One small ring is to do two jobs in a toy car, six to a car and 600,000 a year. In four places it fills the 2 mm between a chassis plate and the shoulder of a nylon bearing, clamped by a 2.2 mm screw through its middle; the bearing has a spigot 3.5 mm across and 1.2 mm long, with a 1.7 mm pilot hole, on which the ring must stay during assembly. In the other two it sits loose on a turning 2 mm axle, between a gear's hub 4.9 mm across and the flat end of a bearing 4.8 mm across whose bore opens to 2.8 mm. There it has 2.2 mm of room and takes up to about 2 N of thrust, without oil.

Both places accept a ring 2 mm thick: it fills the gap under the plate exactly and leaves 0.2 mm of play on the axle. At 5 mm across it covers the ends of bearing and hub.

The 2.4 mm bore clears both the screw and the axle, so the screw threads only into the bearing below. A recess 3.44 mm across and 1.2 mm deep is pressed onto the spigot with 0.06 mm of grip. PP is soft enough for that to be done by hand. A small chamfer at the recess's mouth helps it start.

The other face is left flat, to lie against the plate or rub on the bearing's end. On the axle the recessed face turns to the gear, whose hub still backs its outer rim. The ring is moulded in a simple two-plate tool and gated at the rim, so that no gate mark stands on either face.

The part in CadQuery (millimetres):

```python
"""Spacer. The flat face lies on z = 0; the other is recessed for a spigot."""

import cadquery as cq

DRAFT = 1.0
LEAD_IN = 0.3
SPACER_D, SPACER_T, SPACER_BORE = 5, 2, 2.4  # the bore clears the screw; on the axle it is a free thrust washer
SPIGOT_D, SPIGOT_L, SPIGOT_PRESS = 3.5, 1.2, 0.06  # each sleeve carries its spacer on a spigot

spacer = (
    cq.Workplane("XY")
    .circle(SPACER_D / 2)
    .extrude(SPACER_T, taper=DRAFT)
    .faces(">Z")
    .edges()
    .fillet(0.2)
    .faces(">Z")
    .workplane()
    .cboreHole(SPACER_BORE, SPIGOT_D - SPIGOT_PRESS, SPIGOT_L)
    .faces(">Z")
    .edges(cq.selectors.RadiusNthSelector(0))
    .chamfer(LEAD_IN / 2)
)

result = spacer
```
